Laboratory staff change the glass burette of a titrator by hand, several times a week and with wet gloves. The part wanted here holds the burette down on its steel neck. Heights count from the neck's top face. The neck has an M52 x 1.5 thread from there to 8.3 mm below, and widens to 54 mm at 10.8 mm below. The deck around it lies 12.5 mm below. On the neck rests the burette's foot, a disc 50 mm across and 3 mm thick, and above that rises its 40.5 mm guard tube. The burette's cap is 41 mm across, and the part must come off over it. A blocked tip pushes the burette up with 250 N. Reagent may drip on it. Yearly quantity: 1,500.

This is a ring nut for a gloved hand to tighten, with grooves that give a wet glove its hold. I turn it from acetal, which runs on the steel thread without galling or grease and takes drips of most reagents; strong acid should be wiped off.

The upper end is a lip with a 41.8 mm bore, so the 41 mm cap passes with 0.4 mm all round. The lip covers the burette's foot by about 3.5 mm all round and is 5.5 mm thick. At 250 N the shear at the foot's edge is only 250 / (π x 50 x 5.5) = 0.3 MPa.

The thread runs up into a 2.5 mm relief under the lip, so the lip clamps the foot before the thread ends. The nut's lower end stays 0.8 mm above the neck's shoulder for the same reason.

The outside is 61 mm over the full height, with twelve upright grooves 8 mm wide and 2 mm deep for the fingers. To keep the foot down at 250 N the nut must be tightened with about 2.7 N m (friction 0.2 at thread and lip). On a plain 56 mm that would be 96 N at the 28 mm radius; with friction of 0.3 between wet glove and acetal, thumb and fingers, which both hold by friction, would have to squeeze the nut between them with 96 / (2 x 0.3) = 160 N at every change. In the grooves they push with 92 N at about 29.5 mm, on flanks that rise 2 mm in 4. There the hold is (0.5 + 0.3) / (1 - 0.5 x 0.3) = 0.94 of the squeeze, so 92 / (2 x 0.94) = 49 N is enough. If only half the squeeze falls on those flanks, the hold is 0.62 and it takes 74 N, still less than half of what the plain nut needs.

The grooves are milled with an 11 mm cutter and leave 2.4 mm of wall outside the thread's relief.

CAD program (CadQuery, mm):

```python
"""Burette nut, upright as in use. The solid's z counts from its lower end, 10 mm below the neck's top face.
UNION_Z, UNION_TOP and GUARD_Z are heights above the bench, where the neck's top face is at 180."""

import cadquery as cq

NECK_THREAD = (52, 1.5)
UNION_Z, UNION_TOP, UNION_D, UNION_BORE = 170, 188.5, 61, 41.8
GRIPS, GRIP = 12, (11, 2)  # upright grooves for the fingers: the cutter's diameter and the depth, which make them 8 wide
GUARD_Z = (183, 262)

UNION_H = UNION_TOP - UNION_Z
UNION_ROUND = 1.5
NECK_RELIEF = 2.5
UNION_LIP = GUARD_Z[0] - UNION_Z

nut = (
    cq.Workplane("XZ")
    .moveTo(NECK_THREAD[0] / 2, 0)
    .lineTo(UNION_D / 2 - 0.4, 0)
    .lineTo(UNION_D / 2, 0.4)
    .lineTo(UNION_D / 2, UNION_H - UNION_ROUND)
    .tangentArcPoint((-UNION_ROUND, UNION_ROUND), relative=True)
    .lineTo(UNION_BORE / 2, UNION_H)
    .lineTo(UNION_BORE / 2, UNION_LIP + 0.6)
    .lineTo(UNION_BORE / 2 + 0.6, UNION_LIP)
    .lineTo(NECK_THREAD[0] / 2 + 0.1, UNION_LIP)
    .lineTo(NECK_THREAD[0] / 2 + 0.1, UNION_LIP - NECK_RELIEF)
    .lineTo(NECK_THREAD[0] / 2, UNION_LIP - NECK_RELIEF)
    .close()
    .revolve(360, (0, 0, 0), (0, 1, 0))
)

grooves = (
    cq.Workplane("XY")
    .polarArray(UNION_D / 2 - GRIP[1] + GRIP[0] / 2, 0, 360, GRIPS)
    .circle(GRIP[0] / 2)
    .extrude(1.5 * UNION_H, both=True)  # runs out past both ends
)

result = nut.cut(grooves)
```
